Strip 98 mm wide and 0.4 mm thick enters a stamping die between two rails. This is the left one. x is the distance left of the strip's centre line; y runs along the feed from the bottom plate's front edge.

- It lies on the die plate, which starts at y = 5, and reaches forward to y = −58 to carry a shelf under the strip.
- The strip travels 4 mm above the die face; side play about 0.2 mm.
- Die plate: M5 threads at x = 66.5, y = 24 and 47; 4 mm dowels at x = 66.5, y = 13 and 57.
- Shelf: M4 threads at x = 60, y = −13 and −40.
- Keep clear of 8 mm sprung pins at x = 52, y = 24 and 55, and an 8.5 mm post at x = 54, y = 40.
- From y = 5 on, the closing die leaves a pocket 9 mm deep, out to x = 75.5 and y = 63.5; past y = 12.5 it begins only at x = 57.5.
- Oiled strip rubs past 120 times a minute.
- 12 a year.

Strip edges wear a soft guide, so the rail is O1, milled and drilled soft, then hardened and ground.

It is 8 mm thick: well above the 4.4 mm of the lifted strip's upper side, and 1 mm under the pocket's floor. The guiding edge lies at x = 49.2, which gives the 0.2 mm of play. At the mouth it opens by 2 mm over 10 mm, to catch a new strip.

That edge ends at y = 11. From there to y = 62 the rail steps back to x = 59, which clears the post by 0.75 mm and the sprung pins by 3 mm. The outer edge runs straight at x = 74.

The two M5 heads are sunk 5.5 mm, because the die closes over them. The M4 holes for the shelf are plain: their heads can stand proud in front of the die. Two 4 mm dowel holes, 44 mm apart, fix the guiding edge's direction. The upper edges have a 0.8 mm chamfer.

The part in OpenSCAD (millimetres):

```openscad
// Left rail.

$fn = 96;
eps = 0.01;

STRIP_W = 98;

// clearance diameter, head diameter, head depth
SCREW_4_CLEAR = 4.5;
SCREW_5 = [5.5, 9.5, 5.5];

RAIL_T = 8;
RAIL_IN = STRIP_W / 2 + 0.2;
RAIL_STEP = 59;
RAIL_OUT = 74;
RAIL_FRONT = -58;
RAIL_NOSE = 11;
RAIL_END = 62;
RAIL_LEAD = [2, 10];
RAIL_R = 3.5;
RAIL_EDGE = 0.8;
RAIL_X = (RAIL_STEP + RAIL_OUT) / 2;
RAIL_SCREWS = [for (y = [24, 47]) [RAIL_X, y]];
RAIL_PINS = [for (y = [13, 57]) [RAIL_X, y]];
SHELF_SCREWS = [for (y = [-13, -40]) [60, y]];
RAIL_PIN_D = 4;

// Corners [x, y, radius], counterclockwise
RAIL_OUTLINE = [
    [RAIL_IN + RAIL_LEAD[0], RAIL_FRONT, 0],
    [RAIL_OUT, RAIL_FRONT, 1],
    [RAIL_OUT, RAIL_END, 1],
    [RAIL_STEP, RAIL_END, 1],
    [RAIL_STEP, RAIL_NOSE, RAIL_R],
    [RAIL_IN, RAIL_NOSE, 1],
    [RAIL_IN, RAIL_FRONT + RAIL_LEAD[1], 0]
];

function xy(p) = [p[0], p[1]];
function heading(v) = atan2(v[1], v[0]);
function left_of(a) = [-sin(a), cos(a)];

// Points of one rounded corner p between a and b, moved inwards by inset
function corner(a, p, b, inset) =
    let (
        u = heading(xy(p) - xy(a)),
        v = heading(xy(b) - xy(p)),
        turn = (v - u + 540) % 360 - 180,
        r = sign(turn) * p[2],
        miter = (left_of(u) + left_of(v)) / (1 + cos(turn)),
        steps = ceil($fn * abs(turn) / 360)
    )
    r == 0
        ? [xy(p) + inset * miter]
        : [for (i = [0 : steps])
            xy(p) + r * miter - (r - inset) * left_of(u + turn * i / steps)];

function rounded(corners, inset = 0) =
    let (n = len(corners))
    [for (i = [0 : n - 1])
        each corner(corners[(i + n - 1) % n], corners[i], corners[(i + 1) % n], inset)];

// Prism over the corners, with a chamfer around its top face
module chamfered_prism(corners, h, edge) {
    outer = rounded(corners);
    inner = rounded(corners, edge);
    n = len(outer);
    polyhedron(
        points = concat(
            [for (p = outer) [p[0], p[1], 0]],
            [for (p = outer) [p[0], p[1], h - edge]],
            [for (p = inner) [p[0], p[1], h]]
        ),
        faces = concat(
            [[for (i = [0 : n - 1]) i]],
            [for (k = [0, n], i = [0 : n - 1])
                let (j = (i + 1) % n)
                [k + i, k + n + i, k + n + j, k + j]],
            [[for (i = [n - 1 : -1 : 0]) 2 * n + i]]
        ),
        convexity = 4
    );
}

module holes(points, d, z0, z1) {
    for (p = points)
        translate([p[0], p[1], z0])
            cylinder(d = d, h = z1 - z0);
}

module counterbored(points, screw) {
    holes(points, screw[0], -eps, RAIL_T + eps);
    holes(points, screw[1], RAIL_T - screw[2], RAIL_T + eps);
}

// The left rail lies on the -x side
mirror([1, 0, 0])
difference() {
    chamfered_prism(RAIL_OUTLINE, RAIL_T, RAIL_EDGE);
    counterbored(RAIL_SCREWS, SCREW_5);
    holes(RAIL_PINS, RAIL_PIN_D, -eps, RAIL_T + eps);
    holes(SHELF_SCREWS, SCREW_4_CLEAR, -eps, RAIL_T + eps);
}
```
